Two of these beams form the sides of a spraying drone's square centre frame. Each also carries a battery and steadies the tank.

Datum: the beam's middle; x along it, y outward, z up.

- Corner fittings grip both ends, over faces 60 mm apart in height, in channels 31.6 mm wide that end at x = ±185. On top and bottom they need M5 threads at x = ±143 and ±169, and a 12 mm locating hole at ±156.
- Outer face: battery holder, M4 at x = ±140, z = ±17.
- Top: battery socket, M4 at x = ±52; its leads enter by 20 mm holes at ±16.
- Underside: tank keeper, M5 at x = ±75.
- Inner face: tank buffers, M4 at x = ±35, z = 0.
- Two 9.5 mm leads, two of 8 mm and five of up to 5 mm run through it.
- Bending from rotor lift: 370 N m, upright.
- Outdoors, in farm chemicals.
- 3,000 a year.

The beam must be a girder, a cable duct and a mounting rail at once. A hollow section does all three, so I saw it from a 6061-T6 extrusion and drill, ream and tap it in a jig. Paint protects it from the chemicals.

It is 30 x 60 mm outside and 366 mm long. The top and bottom walls are 8 mm thick and the sides 4 mm. The thick walls lie where bending needs metal, and they give the M5 screws a full thread within the wall, so no screw has to cross the leads. That leaves a clear way of 22 x 44 mm. The 4 mm sides take the lighter M4 screws.

The weakest section is at a 20 mm lead hole, which opens only the top wall. There the section modulus is about 6,900 mm³, so 370 N m gives 54 MPa, far below the alloy's yield.

The part in CadQuery (millimetres):

```python
"""Side beam."""

import cadquery as cq

BOTH = (1, -1)
BEAM_AT, BEAM_W, BEAM_H, BEAM_T, BEAM_CAP, BEAM_SHORT = 205, 30, 60, 4, 8, 22      # hollow beams; the thick top and bottom walls take the screws, so that none crosses the cable way
BEAM_L = 2 * (BEAM_AT - BEAM_SHORT)
BEAM_BOLTS, BEAM_KEY_AT, BEAM_KEY = (36, 62), 49, 12
FACE_SCREW_Z = 17
CRADLE_SCREW_X = 140
SOCKET_SCREW_X, SOCKET_PORT_X, SOCKET_PORT_D, BUFFER_X = 52, 16, 20, 35
LUG_X = 75

TOP = cq.Workplane("XY", origin=(0, 0, BEAM_H / 2))
BOTTOM = cq.Workplane("YX", origin=(0, 0, -BEAM_H / 2))          # sketch y, x
LEFT = cq.Workplane("ZX", origin=(0, BEAM_W / 2, 0))             # sketch z, x
RIGHT = cq.Workplane("XZ", origin=(0, -BEAM_W / 2, 0))

room = cq.Workplane("XY").box(BEAM_L, BEAM_W - 2 * BEAM_T, BEAM_H - 2 * BEAM_CAP)
beam = cq.Workplane("XY").box(BEAM_L, BEAM_W, BEAM_H).edges("|X").chamfer(0.6).cut(room)

# through the top and bottom walls: tapped bolt holes and reamed key holes
beam = (
    beam.copyWorkplane(TOP)
    .pushPoints([(end * (BEAM_AT - d), 0) for end in BOTH for d in BEAM_BOLTS])
    .hole(5)
    .copyWorkplane(TOP)
    .rarray(2 * (BEAM_AT - BEAM_KEY_AT), 1, 2, 1)
    .hole(BEAM_KEY)
)

# cradle screws, tapped
beam = beam.copyWorkplane(LEFT).rarray(2 * FACE_SCREW_Z, 2 * CRADLE_SCREW_X, 2, 2).hole(4, BEAM_T)

# socket screws, tapped, and socket ports
beam = (
    beam.copyWorkplane(TOP)
    .rarray(2 * SOCKET_SCREW_X, 1, 2, 1)
    .hole(4, BEAM_CAP)
    .copyWorkplane(TOP)
    .rarray(2 * SOCKET_PORT_X, 1, 2, 1)
    .hole(SOCKET_PORT_D, BEAM_CAP)
)

# lug and buffer screws, tapped
beam = beam.copyWorkplane(BOTTOM).rarray(1, 2 * LUG_X, 1, 2).hole(5, BEAM_CAP)
beam = beam.copyWorkplane(RIGHT).rarray(2 * BUFFER_X, 1, 2, 1).hole(4, BEAM_T)

result = beam
```
